This part closes the output end of a planetary servo gearbox, holds its shaft bearings and carries the whole 6 kg unit on the customer's machine. Measured from the mounting face, outward positive, the machine needs a 90 mm square flange with a pilot 80 h7 × 3 and four 6.5 mm holes on a 100 mm circle at 45°. The gear barrel (80 mm outside, 60 mm bore) ends at −11, with eight M4 threads on a 70 mm circle from 22.5° and two 4 mm dowel holes at 90° and 270°. Two 25 × 47 × 12 angular contact bearings lie from −29 to −5, and a 47 × 6 shaft seal from −3 to +3. A 54 mm cage turns behind −31.9, and its 31 mm collar passes through. The shaft brings 650 N sideways at +22, 900 N inward and 169 Nm of reaction. It works in IP54 conditions; 3,000 a year.

Pilot and bearing seat must share one axis, so I turn them together, from 7075-T6. The strong alloy suits the M4 heads, which press on it with about 250 MPa.

One straight 46.98 mm bore takes bearings, circlip and seal. A 2 mm lip at the rear stops the bearings against the inward 900 N, and the circlip holds them the other way. The 0.02 mm press fades after some 37 K of warming, but the side load stands still on the outer rings, so they have little cause to creep.

A 59.98 mm spigot, 20 mm long, centres the barrel, with an O-ring groove for the IP54 seal. The screw heads sit in counterbores 5 mm deep, which keeps them 1 mm below the pilot's end, clear of the machine. The two 3.98 mm holes grip the dowels, which slide in the barrel, so the spigot alone does the centring. The flange is milled square, with its corners turned to 116 mm, and anodised.

CAD program (CadQuery, mm):

```python
"""Output housing."""

import cadquery as cq
from math import cos, radians, sin

EDGE = 0.3  # usual break of a turned edge
LEAD_IN = 0.6  # chamfer of a seat or spigot
CLEARANCE = {2: 2.2, 3: 3.4, 4: 4.5, 5: 5.5, 6: 6.6}
SPIGOT_PLAY = 0.02  # spigot and seat are finish-turned and gauged to IT7, at every joint that lines up bearings or gears
LIGHT_PRESS = 0.02  # dowels and bearings in aluminium
B7005 = (25, 47, 12)
CLIP_47 = (47, 49.5, 1.75, 4.4, 6.4)
CLIP_PLAY = 0.1
CORD_DEPTH = 1.2
CORD_WIDTH = 2.15
FRAME = 80
ADAPTER_LENGTH = 43
BARREL_LENGTH = 79
OUT_SQUARE, OUT_CORNERS, OUT_THICK, OUT_STEP, OUT_STEP_HIGH = 90, 116, 10, 82, 1
OUT_EDGE = 0.5
OUT_PILOT, OUT_PILOT_HIGH, OUT_BOLT_CIRCLE, OUT_HOLE = 80, 3, 100, 6.5
X_BARREL_END = ADAPTER_LENGTH + BARREL_LENGTH
X_FACE = X_BARREL_END + OUT_STEP_HIGH + OUT_THICK
BARREL_SEAT = 60
X_HOUSING_CORD = X_BARREL_END - 4
TIE_CIRCLE = 70
OUT_SCREWS = 8
OUT_COUNTERBORE = 7.5
OUT_SCREW_SEAT = -2
DOWEL = 4
DOWEL_TIGHT = DOWEL - LIGHT_PRESS
X_OUT_BEARING = 104
OUT_LIP = 42
OUT_LIP_THICK = 2
X_OUT_CLIP = X_OUT_BEARING + 2 * B7005[2]


def polar(radius, angle):
    return radius * cos(radians(angle)), radius * sin(radians(angle))


def ring_of(diameter, count, start=0):
    return [polar(diameter / 2, start + k * 360 / count) for k in range(count)]


OUTPUT_SCREWS = ring_of(TIE_CIRCLE, OUT_SCREWS, 180 / OUT_SCREWS)
DOWELS = ring_of(TIE_CIRCLE, 2, 90)
OUTPUT_BOLTS = ring_of(OUT_BOLT_CIRCLE, 4, 45)


def lands(start, *steps):
    """The lands (diameter, from, to, chamfer) of a turned face, from steps (diameter, end) or (diameter, end, chamfer)."""
    starts = [start] + [step[1] for step in steps]
    return [(step[0], z, step[1], step[2] if len(step) > 2 else EDGE) for step, z in zip(steps, starts)]


def contour(face, side):
    """The points (radius, z) of an outer (side 1) or inner (side -1) turned face, its proud edges chamfered."""
    points = []
    for k, (d, z0, z1, size) in enumerate(face):
        for z, way, other in ((z0, 1, k - 1), (z1, -1, k + 1)):
            c = min(size, side * (d - face[other][0]) / 2) if 0 <= other < len(face) else size
            corner = [(d / 2 - side * c, z), (d / 2, z + way * c)][::way] if c > 0 and d else [(d / 2, z)]
            points += [p for p in corner if not points or abs(p[0] - points[-1][0]) + abs(p[1] - points[-1][1]) > 1e-6]
    return points


def turned(outside, inside, grooves=(), recesses=()):
    """A turned piece; grooves (outside) and recesses (inside) are (diameter, from, to)."""
    piece = (
        cq.Workplane("XZ")
        .polyline(contour(outside, 1) + contour(inside, -1)[::-1])
        .close()
        .revolve(360, (0, 0, 0), (0, 1, 0))
    )
    for d, z0, z1 in grooves:
        piece = piece.cut(cq.Workplane("XY", origin=(0, 0, z0)).circle(FRAME).circle(d / 2).extrude(z1 - z0))
    for d, z0, z1 in recesses:
        piece = piece.cut(cq.Workplane("XY", origin=(0, 0, z0)).circle(d / 2).extrude(z1 - z0))
    return piece


def clip_groove(clip, z, way=1):
    """The groove of a circlip whose working face lies at z."""
    return clip[1], *sorted((z, z + way * (clip[2] + CLIP_PLAY)))


def cord_groove(seat, z, depth=CORD_DEPTH, width=CORD_WIDTH):
    return seat - 2 * depth, z - width / 2, z + width / 2


HOUSING_REAR, HOUSING_JOINT = X_OUT_BEARING - OUT_LIP_THICK - X_FACE, X_BARREL_END - X_FACE
HOUSING_OUTSIDE = lands(HOUSING_REAR, (BARREL_SEAT - SPIGOT_PLAY, HOUSING_JOINT, LEAD_IN), (OUT_STEP, -OUT_THICK), (OUT_CORNERS, 0), (OUT_PILOT, OUT_PILOT_HIGH))
HOUSING_INSIDE = lands(HOUSING_REAR, (OUT_LIP, X_OUT_BEARING - X_FACE), (B7005[1] - LIGHT_PRESS, OUT_PILOT_HIGH, LEAD_IN))
HOUSING_GROOVES = [cord_groove(BARREL_SEAT, X_HOUSING_CORD - X_FACE)]
HOUSING_RECESSES = [clip_groove(CLIP_47, X_OUT_CLIP - X_FACE)]

square = (
    cq.Workplane("XY")
    .rect(OUT_SQUARE, OUT_SQUARE)
    .extrude(-OUT_THICK)
    .edges("#Z")
    .chamfer(OUT_EDGE)
    .union(cq.Workplane("XY").circle(OUT_STEP / 2 + 1).extrude(OUT_SQUARE / 2, both=True))
)
housing = (
    turned(HOUSING_OUTSIDE, HOUSING_INSIDE, HOUSING_GROOVES, HOUSING_RECESSES)
    .intersect(square)
    .faces(">Z")
    .workplane(origin=(0, 0, 0))
    .pushPoints(OUTPUT_BOLTS)
    .hole(OUT_HOLE)
    .edges("%CIRCLE")
    .edges(cq.selectors.RadiusNthSelector(0))
    .chamfer(OUT_EDGE)
)
housing = (
    housing.faces(">Z")
    .workplane(origin=(0, 0, 0))
    .pushPoints(OUTPUT_SCREWS)
    .cboreHole(CLEARANCE[4], OUT_COUNTERBORE, OUT_PILOT_HIGH - OUT_SCREW_SEAT)
    .faces(">Z")
    .workplane(origin=(0, 0, 0))
    .pushPoints(DOWELS)
    .hole(DOWEL_TIGHT)
)

result = housing
```
